This cover closes a 26 g toy quadcopter that hits walls at 2 m/s, and it sets the four motor axes; 200,000 are needed a year, from a mould with one slide at most. From the craft's centre (y rearward, z up from the joint with the lower shell), 6 × 12 mm motors enter from below at (±20.7, ±20.7), top faces at z 9.4, under propeller hubs at z 10.9; 6.5 mm lenses seat at (±12.1, ±12.1), z 5.6; 1.4 mm screws rise 22.1 mm out on the diagonals, and guard tongues 2.4 × 1.2 mm enter outside each motor. A 0.5 W board hangs on screws at ±(5.9, 5.9), top face z 3.3; the camera's 1.6 mm pins lie at y −10.5, z −0.8, 3.3 to 4.3 mm off centre; the 17.5 mm wide cell passes under the rear wall, top z −1.6, and leads leave at both sides.

The motors decide the shape. Each gets a sleeve that encloses the can for 9.4 mm above the joint, so this one moulding sets all four axes. The bore is 5.94 mm at the top, and eight ribs stand 0.04 mm into the can to stop it rocking or turning. A 1 mm cap with a 3 mm hole stops the can at its height.

I choose ABS, injection moulded, because it is stiff enough to keep that grip. Walls are mostly 1 mm. Windows in the sleeves let the can show, and they run out through the top, so the mould opens without a slide.

The lens seats open upward too, and the other fits downward: screw bosses, tongue notches, and the cheeks that form the upper half of the camera's bearings. Four slots in the rear wall, up to the eaves, let the board's heat out. A hood closes that wall above the cell, and its sloped lip leads the cell in.

The model, in build123d:

```python
"""Upper shell. Here z = 0 is the ground that the craft stands on; the joint with the lower shell, the brief's z = 0, is at SEAM_Z, 11.6 mm up."""

import functools
import math
from build123d import *

MOTOR_XY = 20.7
DOME_XY = 12.1
POD_R = MOTOR_XY * math.sqrt(2)
DOME_R = DOME_XY * math.sqrt(2)
ARMS = {"rear left": 45, "rear right": 135, "front right": 225, "front left": 315}
SEAM_Z = 11.6
WALL = 1.0
DRAFT = 1.0
LEAN = math.tan(math.radians(DRAFT))
WAIST = 12.35  # half the width at the notch of each side
FLARE = 0.26  # each wall runs out from its notch at this slope
STAR_REACH = 10.0
CROWN_Z = 20.5
FACETS = [(CROWN_Z, 0.13, -0.36), (22.7, 0.16, -0.62), (22.6, -0.15, -0.45), (39.3, 2 * FLARE, -2.0)]  # height at the centre, slopes along and toward a wall
BEZEL_D, BEZEL_Z, BEZEL_ROUND = 9.1, 18.7, 0.7
LENS_D = 6.5
LENS_SEAT_Z = 17.2
LENS_LEDGE = 0.4
LENS_PLAY = 0.2
TUBE_BORE = 7.0
AIR_X, AIR_W, AIR_TOP_Z = (1.6, 4.6), 1.8, 14.3  # slots in the rear wall, up to the eaves, let warm air out
ARM_W = 6.0
ARM_TOP_Z = 15.5
ARM_ROUND = 0.6
MOTOR_D = 6.0
MOTOR_TOP_Z = 21.0
MOTOR_GRIP = 0.06
SLEEVE_D = 7.95
COLLAR_D = 8.3
POD_TOP_Z = 22.0
COLLAR_Z = 16.6
COLLAR_ROUND = 0.1
CAP_HOLE = 3.0
GRIP_L = 2.5  # the straight top of the bore that centres the can
RIB_SPREAD, RIB_CRUSH, RIB_Z = 9, 0.04, 13.2  # two sharp, straight ribs up each post of the sleeve keep the can from rocking and turning; they rise out of the drafted bore
WINDOW_W, WINDOW_Y, FRAME_Y = 2.5, 2.6, 3.65
FLOOR_Z = 5.9
BELLY_Z = 1.5
CELL_H = 7.5
CELL_SWELL = 0.5
BAY_Z = BELLY_Z + WALL
HOOD_X, HOOD_Y, HOOD_LEAD, HOOD_T = 7.0, 15.3, 1.5, 0.5  # covers the cell's end and leads it in
LEAD_Z = 10.3
LEAD_Y = (2.4, 6.6)
AERIAL_D, AERIAL_Y = 1.0, 4.4
LEAD_GAP, AERIAL_GAP = 0.68, 0.8  # the shells squeeze each lead to this
BARREL_D = 5.0
CAMERA_Z = 10.8
TAB_X, SILL_Z, NOTCH_X = 5.7, 7.8, 2.85
PIVOT_Y = -10.5
TRUNNION_D, TRUNNION_PLAY, CHEEK_T = 1.6, 0.22, 1.0
RING_SQUEEZED = 0.78
CHEEK_IN = BARREL_D / 2 + 0.02 + RING_SQUEEZED
CHEEK_X = CHEEK_IN + CHEEK_T
TONGUE_W, TONGUE_H = 2.4, 1.2
GUARD_PLAY = 0.15
VIDEO_T = 0.6
VIDEO_Z = 14.3
VIDEO_HOLE_XY = 5.9
VIDEO_HOLES = [(VIDEO_HOLE_XY, VIDEO_HOLE_XY), (-VIDEO_HOLE_XY, -VIDEO_HOLE_XY)]
POCKET_R = 23.5
SOLDER_ROOM = 1.3
HEAD_H = 0.5
PILOT_D = 1.1
BOSS_D = 2.8
SCREW_L, SCREW_R, SCREW_SEAT_Z = 8.0, 22.1, FLOOR_Z + HEAD_H
VIDEO_SCREW_L = 3.5


def four(part):
    """One copy on each arm."""
    return [part.rotate(Axis.Z, angle) for angle in ARMS.values()]


def wall_y(x, inset=0.0):
    """How far a wall stands from the centre at the seam, x to the side of its notch."""
    return WAIST + FLARE * abs(x) - inset * math.hypot(1, FLARE)


def star(inset=0.0):
    """Corners of the body's plan at the seam."""
    side = [(STAR_REACH, wall_y(STAR_REACH, inset)), (0, wall_y(0, inset)), (-STAR_REACH, wall_y(STAR_REACH, inset))]
    return [p for x, y in [(1, 0), (0, 1), (-1, 0), (0, -1)] for p in [(u * x - v * y, u * y + v * x) for u, v in side]]


def turned(profile, at=(0, 0, 0), rounds=()):
    """A solid of revolution about z from (radius, z) corners; rounds: (corner, radius)."""
    with BuildPart() as part:
        with BuildSketch(Plane.XZ) as section:
            Polygon(*profile, align=None)
            for corner, radius in rounds:
                fillet(section.vertices().sort_by_distance((*profile[corner], 0))[0], radius)
        revolve(axis=Axis.Z)
    return part.part.translate(at)


def prism(corners, z0, z1, taper=DRAFT, edge=0.0, blends=()):
    """A drafted block that narrows from z0 toward z1, up or down, with its far edges rounded; blends: (corner's place, radius)."""
    area = sum(a[0] * b[1] - a[1] * b[0] for a, b in zip(corners, corners[1:] + corners[:1]))
    with BuildPart() as part:
        with BuildSketch() as plan:
            Polygon(*(corners if area > 0 else corners[::-1]), align=None)
            for corner, radius in blends:
                fillet(plan.vertices().sort_by_distance((*corner, 0))[0], radius)
        extrude(amount=abs(z1 - z0), taper=taper)
        if edge:
            fillet(part.edges().group_by(Axis.Z)[-1], edge)
        if z1 < z0:
            mirror(about=Plane.XY, mode=Mode.REPLACE)
    return part.part.translate((0, 0, z0))


def block(x0, x1, y0, y1, z0, z1, taper=DRAFT, edge=0.0):
    return prism([(x0, y0), (x1, y0), (x1, y1), (x0, y1)], z0, z1, taper, edge)


def pin(d, at, z0, z1, lead=0.0):
    """A drafted pin or hole, d across at z0 and narrowing toward z1; lead: a chamfer that widens it at z0."""
    way, tip = math.copysign(1, z1 - z0), d / 2 - abs(z1 - z0) * LEAN
    mouth = [(d / 2 + lead, z0), (d / 2, z0 + way * lead)] if lead else [(d / 2, z0)]
    return turned([(0, z0), *mouth, (tip, z1), (0, z1)], (*at[:2], 0))


def both(part):
    """A part and its mirror image across the craft's middle."""
    return [part, part.mirror(Plane.YZ)]


def mirrored(half):
    """A plan from the corners of its +x half."""
    return [*half, *[(-x, y) for x, y in half[::-1] if x]]


def wall_strip(x, side, outer, inner):
    """Plan of the front (side -1) or rear (1) wall to x each side of its notch, between two insets."""
    return [(u, side * wall_y(u, outer)) for u in (-x, 0, x)] + [(u, side * wall_y(u, inner)) for u in (x, 0, -x)]


def arch(half, z0, top, x0, x1):
    """A round-headed opening, half wide at its springing and drafted down to z0, from x0 to x1."""
    spring = top - half
    foot = half + (spring - z0) * LEAN
    with BuildPart() as part:
        with BuildSketch(Plane.YZ.offset(x0)):
            with BuildLine():
                Polyline((-half, spring), (-foot, z0), (foot, z0), (half, spring))
                ThreePointArc((half, spring), (0, top), (-half, spring))
            make_face()
        extrude(amount=x1 - x0, dir=(1, 0, 0))
    return part.part


def on_pivot(d, half):
    """A cylinder on the camera's tilt axis."""
    with BuildPart() as part:
        with Locations((0, PIVOT_Y, CAMERA_Z)):
            Cylinder(d / 2, 2 * half, rotation=(0, 90, 0))
    return part.part


def canopy(inset, z0):
    """The faceted star: a quarter between two notches is cut by its facets, and repeated."""
    with BuildPart() as quarter:
        add(prism(star(inset - (SEAM_Z - z0) * LEAN), z0, CROWN_Z + 1))
        Box(30, 30, 30, align=Align.MIN, mode=Mode.INTERSECT)
        for height, along, toward in FACETS:
            top = (0, 0, height - inset * math.hypot(1, along, toward))
            for normal in [(-along, -toward, 1), (-toward, -along, 1)]:
                split(bisect_by=Plane(top, z_dir=normal), keep=Keep.BOTTOM)
    with BuildPart() as part:
        add([quarter.part.rotate(Axis.Z, angle) for angle in (0, 90, 180, 270)])
    return part.part


@functools.cache
def upper_skin():
    collar_top, sleeve_top = COLLAR_D / 2 - (COLLAR_Z - SEAM_Z) * LEAN * 0.75, SLEEVE_D / 2 - (POD_TOP_Z - COLLAR_Z) * LEAN * 0.75
    bezel_top = BEZEL_D / 2 - (BEZEL_Z - SEAM_Z) * LEAN
    with BuildPart() as limb:
        add(turned([(0, SEAM_Z), (BEZEL_D / 2, SEAM_Z), (bezel_top, BEZEL_Z), (0, BEZEL_Z)], (DOME_R, 0, 0), [(2, BEZEL_ROUND)]))
        add(block(DOME_R, POD_R, -ARM_W / 2, ARM_W / 2, SEAM_Z, ARM_TOP_Z, edge=ARM_ROUND))
        add(turned([(0, SEAM_Z), (COLLAR_D / 2, SEAM_Z), (collar_top, COLLAR_Z), (SLEEVE_D / 2, COLLAR_Z), (sleeve_top, POD_TOP_Z), (0, POD_TOP_Z)], (POD_R, 0, 0), [(2, COLLAR_ROUND), (4, 0.3)]))
    # Each sleeve has four flats, each with a window on the can
    with BuildPart() as windows:
        add(four(block(FRAME_Y - 0.1, 4.5, -2.6, 2.6, POD_TOP_Z + 0.5, COLLAR_Z)))
        add(four(block(WINDOW_Y - 0.1, 4.5, -WINDOW_W / 2 - 0.1, WINDOW_W / 2 + 0.1, POD_TOP_Z + 0.5, COLLAR_Z)))
    with BuildPart() as part:
        add([canopy(0, SEAM_Z), *four(limb.part)])
        add(four(windows.part.translate((POD_R, 0, 0))), mode=Mode.SUBTRACT)
        add(four(pin(LENS_D + LENS_PLAY + 0.06, (DOME_R, 0), BEZEL_Z + 0.3, LENS_SEAT_Z)), mode=Mode.SUBTRACT)
    return part.part


def crush_ribs():
    """V ribs round a motor's axis, from the cap down to a ramp at the foot."""
    crest, height = MOTOR_D / 2 - RIB_CRUSH, 0.4
    with BuildPart() as rib:
        add(prism([(crest, 0), (crest + height, -height), (crest + height, height)], MOTOR_TOP_Z + 0.1, RIB_Z, taper=0))
        split(bisect_by=Plane((crest + 0.3, 0, RIB_Z), z_dir=(1, 0, 0.3)))
    return [rib.part.rotate(Axis.Z, post + side * RIB_SPREAD).translate((POD_R, 0, 0)) for post in range(0, 360, 90) for side in (1, -1)]


def air_slots():
    return [slot for x in AIR_X for slot in both(arch(AIR_W / 2, SEAM_Z - 2, AIR_TOP_Z, wall_y(x) - 1.5, wall_y(x) + 0.6).rotate(Axis.Z, 90).translate((x, 0, 0)))]


@functools.cache
def upper_room():
    """The hollow of the upper shell, with its bosses left standing and every hole that opens downward."""
    low, bore = SEAM_Z - 1, (MOTOR_D - MOTOR_GRIP) / 2
    inner, ledge, under = ARM_W / 2 - WALL, LENS_D / 2 - LENS_LEDGE, LENS_SEAT_Z - WALL
    with BuildPart() as part:
        add([canopy(WALL, low), *four(block(POCKET_R, POCKET_R + SOLDER_ROOM, -inner, inner, low, SEAM_Z + SOLDER_ROOM))])
        # Tubes for the lenses, bosses for the screws
        add(four(pin(BEZEL_D - 0.15, (DOME_R, 0), BEZEL_Z, under - 0.3)), mode=Mode.SUBTRACT)
        add([pin(BOSS_D + 0.4, at, CROWN_Z, VIDEO_Z + VIDEO_T) for at in VIDEO_HOLES], mode=Mode.SUBTRACT)
        add([pin(PILOT_D, at, VIDEO_Z + VIDEO_T, VIDEO_Z + VIDEO_SCREW_L + 0.55, lead=0.2) for at in VIDEO_HOLES])
        with BuildPart(mode=Mode.PRIVATE) as limb:
            add(turned([(0, low), (TUBE_BORE / 2 + 0.1, low), (TUBE_BORE / 2, under - 0.3), (ledge + 0.02, under), (ledge, LENS_SEAT_Z), (0, LENS_SEAT_Z)], (DOME_R, 0, 0)))
            add(pin(PILOT_D, (SCREW_R, 0), SEAM_Z, SCREW_SEAT_Z + SCREW_L + 0.55, lead=0.2))
            add(turned([(0, low), (bore + 0.3, low), (bore + 0.28, SEAM_Z), (bore + 0.14, SEAM_Z + 0.4), (bore, MOTOR_TOP_Z - GRIP_L), (bore, MOTOR_TOP_Z), (CAP_HOLE / 2 + 0.03, MOTOR_TOP_Z), (CAP_HOLE / 2, POD_TOP_Z), (0, POD_TOP_Z)], (POD_R, 0, 0)))
            add(crush_ribs(), mode=Mode.SUBTRACT)
            # Notch for the guard's tongue
            add(block(POD_R + 2, POD_R + COLLAR_D / 2 + 0.3, -TONGUE_W / 2 - 0.12, TONGUE_W / 2 + 0.12, low, SEAM_Z + TONGUE_H + GUARD_PLAY))
        add(four(limb.part))
        add([camera_notch(), *air_slots()])
        # The shells pinch the aerial lead in this notch
        add(arch(AERIAL_D + 0.2, low, SEAM_Z + AERIAL_GAP, -wall_y(AERIAL_Y) - 0.8, -WAIST + 1).translate((0, AERIAL_Y, 0)))
    return part.part


def camera_notch():
    return arch(NOTCH_X, SILL_Z - 1, CAMERA_Z + NOTCH_X + 0.1, -wall_y(NOTCH_X) - 0.5, PIVOT_Y).rotate(Axis.Z, 90)


def hood():
    """It closes the rear wall over the cell and runs on to a lip, whose underside is the bay's lead-in."""
    roof = BAY_Z + CELL_H + CELL_SWELL
    with BuildPart() as part:
        for inset, z in [(WALL, roof), (WALL / 2, SEAM_Z + HOOD_T)]:
            add(prism(mirrored([(0, wall_y(0, inset)), (HOOD_X, wall_y(HOOD_X, inset)), (HOOD_X, HOOD_Y)]), SEAM_Z, z))
        split(bisect_by=Plane((0, HOOD_Y - HOOD_LEAD, roof), z_dir=(0, roof - SEAM_Z, HOOD_LEAD)))
    return part.part


cheek_top = 17.2
root = (cheek_top - CAMERA_Z) * LEAN
with BuildPart() as tab:
    add(prism(wall_strip(TAB_X, -1, 0, WALL), SEAM_Z, SILL_Z))
    add(camera_notch(), mode=Mode.SUBTRACT)
with BuildPart() as cheeks:
    add(both(block(CHEEK_IN - root, CHEEK_X + root, -wall_y(CHEEK_IN) + 0.3, PIVOT_Y + 1.8, cheek_top, CAMERA_Z)))
    add(canopy(WALL / 2, CAMERA_Z - 1), mode=Mode.INTERSECT)
    add(on_pivot(TRUNNION_D + TRUNNION_PLAY, CHEEK_X + 1), mode=Mode.SUBTRACT)
y0, y1 = LEAD_Y[0] + 0.1, LEAD_Y[1] - 0.1
with BuildPart() as part:
    add(upper_skin())
    add(upper_room(), mode=Mode.SUBTRACT)
    add([tab.part, cheeks.part, hood()])
    add(air_slots(), mode=Mode.SUBTRACT)
    # A tab grips the supply lead
    add(prism([(wall_y(y0), y0), (wall_y(y1), y1), (wall_y(y1, WALL), y1), (wall_y(y0, WALL), y0)], SEAM_Z, LEAD_Z + LEAD_GAP / 2))

result = part.part
```
